- Earths a sliding drive carrier to the unpainted galvanised steel walls of its guide, at 20 000 a year.
- Datum: x from the carrier's middle, y back from the rack's front, z up from its underside.
- It is clamped between a cast block, rear face y 13.6, and a sheet wall, up to z 20.6, by two M2 screws at x −15 and 16, z 12.5.
- Guide walls: x ±35.85. The left one is cut away above z 9.9 between y 9.05 and 12.15. The right one is flat only behind y 9.1; from there forward to y 2.5 it steps out by 3.3.
- Block's notches: 3 high, from x 33.6 outward, at z 8.4 on the left and 12.5 on the right.
- Keep open: air ways 26 × 11 at x 0.5 and 7 × 8 at x 23.3, both at z 12.5; a light pipe below z 5.2.
- The carrier has 0.2 of play a side and slides in toward +y. Both walls should stay in touch.

Contact has to survive 0.2 mm of play either way, so each finger must press in by more than that. Its crown stands about 0.24 mm beyond the wall when the carrier is centred, and still 0.04 mm when it lies hard against the other side.

That calls for thin, hard strip: stainless 301, 0.15 mm thick. A finger 2.6 mm wide and about 4.5 mm long presses with roughly 1 N. At 0.44 mm of deflection it sees about 0.9 GPa, which only a hard temper stands. The bends have an inner radius of four thicknesses for the same reason.

The fingers start at the rear and run forward, so the guide's mouth meets a slope as the carrier enters. Their tips turn inward for the way out. The left finger sits low, under the cut in the wall.

The plate between them is 64 mm wide, with openings for air and screws, and ends above the light pipe. A progressive die makes it in one piece.

The model, in OpenSCAD:

```openscad
// Grounding spring. Foil between the carrier's block and sheet wall; its two fingers press on the guide's walls

$fn = 96;
eps = 0.01;

MID = 12.5;
POST_X = [-15, 16];
BLOCK_H = 16.2;
BLOCK_BACK = 13.6;
AIR_W = 26;
SIDE_VENT_X = 23.3;
SIDE_VENT = [7, 8];
FOIL_T = 0.15;
FOIL_W = 64;
FINGER_W = 2.6;
FINGER_Z = [8.4, MID];
FINGER = [[34.4, BLOCK_BACK + FOIL_T / 2], [36.1, 9.5], [35.3, 8.3]]; // root, crown (sprung into the guide's wall) and tip
PAN_T = 0.5;
PAN_Z = 3.7;
WALL_VENT = [11, 4];
PIPE_T = 1;
GRILLE_X = (POST_X[0] + POST_X[1]) / 2;
TRAY_TOP = MID + BLOCK_H / 2;
PAN_FRONT = BLOCK_BACK + FOIL_T;
PAN_FLOOR = PAN_Z + PAN_T;

foil_bottom = PAN_FLOOR + PIPE_T + 0.2;

function heading(a, b) = atan2(b.y - a.y, b.x - a.x);
function normal(angle) = [-sin(angle), cos(angle)];

// Line at distance d to the left of the middle line, whose bends have radius r
function sheet_side(points, d, r) =
    let (last = len(points) - 1)
    [
        points[0] + d * normal(heading(points[0], points[1])),
        for (i = [1 : last - 1])
            let (
                a = heading(points[i - 1], points[i]),
                b = heading(points[i], points[i + 1]),
                turn = atan2(sin(b - a), cos(b - a)),
                s = sign(turn),
                centre = points[i] + s * r * (normal(a) + normal(b)) / (1 + cos(turn)),
                steps = ceil($fn * abs(turn) / 360)
            )
            for (k = [0 : steps])
                centre + (d - s * r) * normal(a + turn * k / steps),
        points[last] + d * normal(heading(points[last - 1], points[last]))
    ];

// Bent sheet: its middle line runs through the corners, and it is extruded along z.
module folded(extent, corners, t, r) {
    left = sheet_side(corners, t / 2, r + t / 2);
    right = sheet_side(corners, -t / 2, r + t / 2);
    translate([0, 0, extent[0]])
        linear_extrude(extent[1] - extent[0])
            polygon(concat(left, [for (i = [len(right) - 1 : -1 : 0]) right[i]]));
}

module foil() {
    translate([-FOIL_W / 2, BLOCK_BACK, foil_bottom])
        cube([FOIL_W, FOIL_T, TRAY_TOP - foil_bottom]);
    for (i = [0, 1]) {
        side = [-1, 1][i];
        z = FINGER_Z[i];
        corners = [
            for (p = concat([[FOIL_W / 2 - 1, FINGER[0][1]]], FINGER))
                [side * p.x, p.y]
        ];
        folded([z - FINGER_W / 2, z + FINGER_W / 2], corners, t = FOIL_T, r = 4 * FOIL_T);
    }
}

module through_foil() {
    translate([0, PAN_FRONT + eps, 0])
        rotate([90, 0, 0])
            linear_extrude(FOIL_T + 2 * eps)
                children();
}

module vents() {
    through_foil()
        offset(r = 1) offset(delta = -1) {
            translate([GRILLE_X, MID]) square([AIR_W, WALL_VENT[0]], center = true);
            translate([SIDE_VENT_X, MID]) square(SIDE_VENT, center = true);
        }
}

module posts() {
    through_foil()
        for (x = POST_X)
            translate([x, MID]) circle(r = 1.1);
}

difference() {
    foil();
    vents();
    posts();
}
```
